Join a linear carriage to the plate that holds one jaw of a pail gripper. Measure from the middle of the carriage's mounting face: u outward along the slide, v up, w away from the face.

The carriage is 79 mm long and 48 mm high, with M6 threads 9 mm deep at u ±25, v ±17.5. The jaw plate stands square to the slide with its inner face at u 104. It is 16 mm thick and has holes for two M10 screws at v ±12, w 14. A cylinder lies below, and its top is at v -37. The front is open for tools.

One jaw bears half of a 16 kg pail, 337 mm ahead of the plate's screws. Count three times that weight when the robot brakes. The slide moves 20 mm. There are eight jaws on a robot, which makes 2,400 pieces a year.

The load is 3 x 8 x 9.81 = 235 N. On a 337 mm lever it twists the piece with 79 Nm, and the two M10 screws, 24 mm apart, share that as 3.3 kN each. Their clamping friction can hold it.

A plain block does the job. I saw it from 6061-T6 flat bar, 48 x 28 mm and 138 mm long. That isn't a stock size, but 2,400 pieces take over 330 m a year, or 1.2 t, which is enough to have the bar extruded to order. So only holes remain to be made, in a jig. The twist stresses it to about 9 MPa.

The 48 mm height matches the carriage and leaves 13 mm above the cylinder. The 28 mm thickness puts the M10 threads in the middle of the end face.

Those threads are 27 mm deep, since aluminium needs more length than steel. Four 6.6 mm holes take the carriage's screws from the open front.

The part in FreeCAD (millimetres):

```python
"""Jaw carrier. The brief's u, v and w run along y, z and x; the middle of the carriage's face is at x = CARRIAGE_X, y = CARRIAGE_Y, z = 0."""

import FreeCAD as App
import Part
from FreeCAD import Vector


def grid(us, vs):
    return [(u, v) for u in us for v in vs]


PITCH = {3: 0.5, 4: 0.7, 5: 0.8, 6: 1, 8: 1.25, 10: 1.5, 12: 1.75, 16: 2, 20: 2.5, 24: 3}
CLEAR = {3: 3.4, 4: 4.5, 5: 5.5, 6: 6.6, 8: 9, 10: 11, 12: 13.5, 16: 17.5, 20: 22, 24: 26}
ADAPTER_T = 30
PLATE_T = 19.05
UPRIGHT_X = 80
BACK_T = 9.53
FRAME_X = ADAPTER_T + PLATE_T
BACK_X = FRAME_X + UPRIGHT_X
JAW_Y = 226
SLIDE_X = BACK_X + BACK_T
CARRIAGE_X = SLIDE_X + 40
CARRIAGE_Y = 122
CARRIAGE_W = 48
CARRIER_T, CARRIAGE_SCREWS = 28, grid((CARRIAGE_Y - 25, CARRIAGE_Y + 25), (-17.5, 17.5))
CARRIER_SCREWS = grid((CARRIAGE_X + CARRIER_T / 2,), (-12, 12))


def spot(axis, level, at=(0, 0)):
    u, v = at
    return {"x": Vector(level, u, v), "y": Vector(u, level, v), "z": Vector(u, v, level)}[axis]


def drilled(axis, points, d, a, b):
    way = spot(axis, b) - spot(axis, a)
    return [Part.makeCylinder(d / 2, abs(b - a), spot(axis, a, at), way) for at in points]


def tapped(axis, points, m, a, b):
    """A blind one is drilled three pitches deeper."""
    deep, p = abs(b - a), PITCH[m]
    core = round(m - p + 0.01, 1)
    way = spot(axis, b) - spot(axis, a)
    tools = []
    for at in points:
        thread = Part.makeCylinder(m / 2, deep, spot(axis, a, at), way)
        drill = Part.makeCylinder(core / 2, deep + 3 * p, spot(axis, a, at), way)
        tools.append(thread.fuse(drill))
    return tools


carrier = Part.makeBox(
    CARRIER_T, JAW_Y - (CARRIAGE_Y - 34), CARRIAGE_W,
    Vector(CARRIAGE_X, CARRIAGE_Y - 34, -CARRIAGE_W / 2),
)
carrier = carrier.cut(drilled("x", CARRIAGE_SCREWS, CLEAR[6], CARRIAGE_X + CARRIER_T, CARRIAGE_X))
carrier = carrier.cut(tapped("y", CARRIER_SCREWS, 10, JAW_Y, JAW_Y - 27))

result = carrier.removeSplitter()
Part.show(result)
```
